Each of the twelve slots in a servo motor's stator needs insulation between the coils and the iron.
- Core: 60 mm long. The slots lie between parallel-sided teeth 12 mm wide, 30° apart.
- Slot flanks run from 38 to 54 mm out from the shaft axis, measured along the tooth. Two faces square to the teeth close the slot outward. Inward, the tooth tips slope to a mouth 3 mm wide, where they are 1.3 mm thick. The core's bore is 71 mm.
- Slot corners have a radius of 0.5 mm.
- A moulded ring on each end of the core has a ledge 2.8 mm above the iron, which may hold the liner in.
- Wire: 0.9 mm enamelled, fed by a needle through the mouth, then varnished and baked.
- Supply: 220 V class, pulse width modulated. Keep at least 2.5 mm of surface path from wire to iron at the core's ends.
- 240,000 pieces a year.

Film takes the least room from the copper. This is PET 0.25 mm thick, cut on a steel-rule die and creased over a hot form, which suits a part that is one folded rectangle.

It is 65 mm long, so it stands 2.5 mm out of the core at each end. With its own edge, the path from wire to iron is 2.75 mm. The ledges at 2.8 mm leave 0.3 mm of play and still stop it from creeping out. Pushed fully to one end, it would leave only 2.45 mm at the other, so it must be centred before winding; the varnish then fixes it.

The fold follows both flanks and the two outer faces. Its last 2.5 mm on each side turns in under the tooth tips, which covers most of the iron there and leaves the mouth open for the needle. The folds have an outside radius of 0.75 mm, larger than the slot's corners, so they don't bind in them.

The model, in CadQuery:

```python
"""Slot liner."""

from math import cos, radians, sin
import cadquery as cq

STACK_L = 60
TEETH, STATOR_BORE = 12, 71
TOOTH_W = 12
TOOTH_FOOT = 38
TOOTH_TOP = 54
SLOT_MOUTH = 3
SHOE_TIP = 1.3
TOOTH_ANGLE = 360 / TEETH
LINER_T = 0.25
LINER_R = 0.5
LINER_LIP = 2.5
LINER_OUT = 2.5  # the liners stand so far out of the core at each end: the creepage from wire to iron


def turned_by(point, angle):
    x, y = point
    c, s = cos(radians(angle)), sin(radians(angle))
    return x * c - y * s, x * s + y * c


def slot_corners(inset=0):
    """One side of a slot that lies along +X, inset from the iron: under the shoe, the tooth's foot and top, the slot's apex."""
    half = TOOTH_ANGLE / 2
    flank = -TOOTH_W / 2 - inset
    return [(STATOR_BORE / 2 + SHOE_TIP + inset, SLOT_MOUTH / 2), turned_by((TOOTH_FOOT + inset, flank), half),
            turned_by((TOOTH_TOP - inset, flank), half), ((TOOTH_TOP - inset) / cos(radians(half)), 0)]


def both_sides(points):
    return [*points, *[(x, -y) for x, y in reversed(points[:-1])]]


def liner_path():
    """Corners of the liner's middle line, from one lip round the slot to the other."""
    shoe, foot, top, apex = (cq.Vector(*p) for p in slot_corners(LINER_T / 2))
    lip = foot + (shoe - foot).normalized() * LINER_LIP
    return both_sides([(p.x, p.y) for p in (lip, foot, top, apex)])


def beside(path, distance):
    """Corners of a line that runs beside the path, to its left."""
    points = [cq.Vector(*p) for p in path]
    normals = [cq.Vector(0, 0, 1).cross((b - a).normalized()) for a, b in zip(points, points[1:])]
    return [p + (m + n) * (distance / (1 + m.dot(n)))
            for p, m, n in zip(points, [normals[0], *normals], [*normals, normals[-1]])]


def make_slot_liner():
    path = liner_path()
    outer = beside(path, LINER_T / 2)  # the side at the iron
    inner = beside(path, -LINER_T / 2)  # the side at the wire
    outline = cq.Wire.assembleEdges([
        *cq.Wire.makePolygon(outer).fillet(LINER_R + LINER_T).Edges(),
        cq.Edge.makeLine(outer[-1], inner[-1]),
        *cq.Wire.makePolygon(inner[::-1]).fillet(LINER_R).Edges(),
        cq.Edge.makeLine(inner[0], outer[0]),
    ])
    return cq.Workplane("XY").add(outline).toPending().extrude(STACK_L + 2 * LINER_OUT)


result = make_slot_liner()
```
